In the narrow part of a servo's gear train, one loose gear passes the motion on between two others. Heights are in mm over the boss that it rests on.
- Driver: 10 teeth, 10.15 mm away, height 0 to 3.2.
- Driven wheel: 22 teeth, 14.35 mm away, height 0.5 to 3.7.
- Both have module 0.7, a pressure angle of 25 degrees and a profile shift of +0.2. Each can float 0.2 mm up or down from the heights given.
- It turns on a fixed steel pin 2 mm across, at up to about 760 rpm, greased.
- From above, a fixed peg 2 mm across, 5.4 mm from the axis, ends at height 3.0 and keeps the gear down.
- Another wheel, in one piece with the driver, sweeps over part of it at height 3.2, or 3.0 at the bottom of its float, and must not be touched.
- Tooth force with the motor stalled: 19 N, in either direction.
- 30,000 a year, quiet enough for a classroom.

The centre distances fix the tooth count: 2 × 10.15 / 0.7 - 10 = 19. A profile shift of -0.2 balances that of both neighbours. The teeth are slightly thinned, for 0.11 mm of backlash in each mesh.

Acetal is moulded to shape, runs quietly and slides well on steel. The bore is 2.15 mm.

The gear is 2.6 mm wide. Resting on its boss, it shares 1.9 mm with the driven wheel at the top of that wheel's float, so at stall the teeth see 19 / (1.9 × 0.7 × 0.3) = 48 MPa, against about 65 MPa.

A peg that ends at height 3.0 lets the gear rise that far, and the wheel above can come down to 3.0 too, so the two can rub. The peg's designer is therefore asked to lengthen it by 0.2 mm, to end at height 2.8, and the gear must not be made until that is done. The longer peg leaves the gear 0.2 mm of float, and at least 0.2 mm to the wheel.

The upper face has a ring-shaped recess 0.6 mm deep, from 2 to 4.4 mm radius. The mould's gate lies in it, so its stub can't rub on the wheel that sweeps above. The recess ends at 4.4 mm because the peg bears on the face from there outward.

The part in build123d (millimetres):

```python
"""Throat idler. z points up; the top of the boss is at z = -6.8, and the gear is drawn 0.2 mm above it, up against the longer peg."""

import math
from functools import cache
from build123d import *

DRAFT = 0.75


def polar(radius, degrees, centre=(0, 0)):
    return centre[0] + radius * math.cos(math.radians(degrees)), centre[1] + radius * math.sin(math.radians(degrees))


def disc(d, at=(0, 0)):
    return Sketch([Face(Wire.make_circle(d / 2, Plane((*at, 0))))])


def prism(sketch, z0, z1, draft=DRAFT, plane=Plane.XY):
    """The sketch drawn from z0 to z1 over its plane, narrowing on the way by the mould's draft."""
    with BuildPart() as solid:
        for face in sketch.faces():
            face = Plane.XY.offset(z0) * face
            if (face.normal_at().Z > 0) != (z1 > z0):
                face = -face
            extrude(face, abs(z1 - z0), taper=draft)
    return plane * solid.part


THROAT_IDLER = (19, 0.7, -6.6, -4.0, -0.2)
PRESSURE_ANGLE, BACKLASH, ROOT_FILLET = 25, 0.16, 0.22  # the last two in modules
WHEEL_RECESS = (6, 1.7)
GEAR_PIN = (2, 12)
GEAR_PLAY = 0.15
THROAT_WEB = (2, 4.4, 0.6)  # the ring sunk into the upper face, where the gate lies: inner and outer radius, depth
GEAR_BORE = GEAR_PIN[0] + GEAR_PLAY


def tip_radius(gear):
    """A pinion of under ten teeth has them shortened, so that they keep a land."""
    count, module, _, _, shift = gear
    return module * (count / 2 + shift + (1 if count >= 10 else 0.9))


def teeth(gear):
    """Involute spur teeth with rounded roots, the first one on the x axis."""
    count, module, z0, z1, shift = gear
    pitch_r, angle = count * module / 2, math.radians(PRESSURE_ANGLE)
    base, tip, root = pitch_r * math.cos(angle), tip_radius(gear), pitch_r + (shift - 1.25) * module
    roll = lambda r: math.tan(a := math.acos(min(base / r, 1))) - a
    half = lambda r: math.degrees(((math.pi - BACKLASH) / 2 + 2 * shift * math.tan(angle)) / count + roll(pitch_r) - roll(r))
    start = max(base, root + ROOT_FILLET * module)
    flank = (start, (start + tip) / 2, tip)
    edges = []
    for k in range(count):
        middle = 360 * k / count
        up, down = [polar(r, middle - half(r)) for r in flank], [polar(r, middle + half(r)) for r in flank[::-1]]
        edges += [Edge.make_three_point_arc(*up), Edge.make_line(up[-1], down[0]), Edge.make_three_point_arc(*down),
                  Edge.make_three_point_arc(down[-1], polar(root, middle + 180 / count), polar(start, middle + 360 / count - half(start)))]
    return Pos(0, 0, z0) * Solid.extrude(Face(Wire(edges)), (0, 0, z1 - z0))


def wheel_recess(face):
    """Cutter for the recess in a wheel's outer face, which lies at that z."""
    return prism(disc(WHEEL_RECESS[0]), face, face - math.copysign(WHEEL_RECESS[1], face), 0)


def spur(*gears, bore=GEAR_BORE, recess=None):
    """One or two gears on a common hub."""
    z0, z1 = min(g[2] for g in gears), max(g[3] for g in gears)
    with BuildPart() as part:
        for gear in gears:
            add(teeth(gear))
        if len(gears) > 1 and gears[0][3] < gears[1][2]:  # a plain neck from the wheel to its pinion
            add(prism(disc(round(2 * tip_radius(gears[1]) + 0.3, 1)), gears[0][3], gears[1][2]))
        add(prism(disc(bore), z0, z1, 0), mode=Mode.SUBTRACT)
        if recess:
            add(wheel_recess(recess), mode=Mode.SUBTRACT)
    return part.part


def sunk_web(gear, web):
    inner, outer, depth = web
    return prism(disc(2 * outer) - disc(2 * inner), gear[3], gear[3] - depth, 10)


@cache
def make_throat_idler():
    with BuildPart() as part:
        add(spur(THROAT_IDLER))
        add(sunk_web(THROAT_IDLER, THROAT_WEB), mode=Mode.SUBTRACT)
    return part.part


result = make_throat_idler()
```
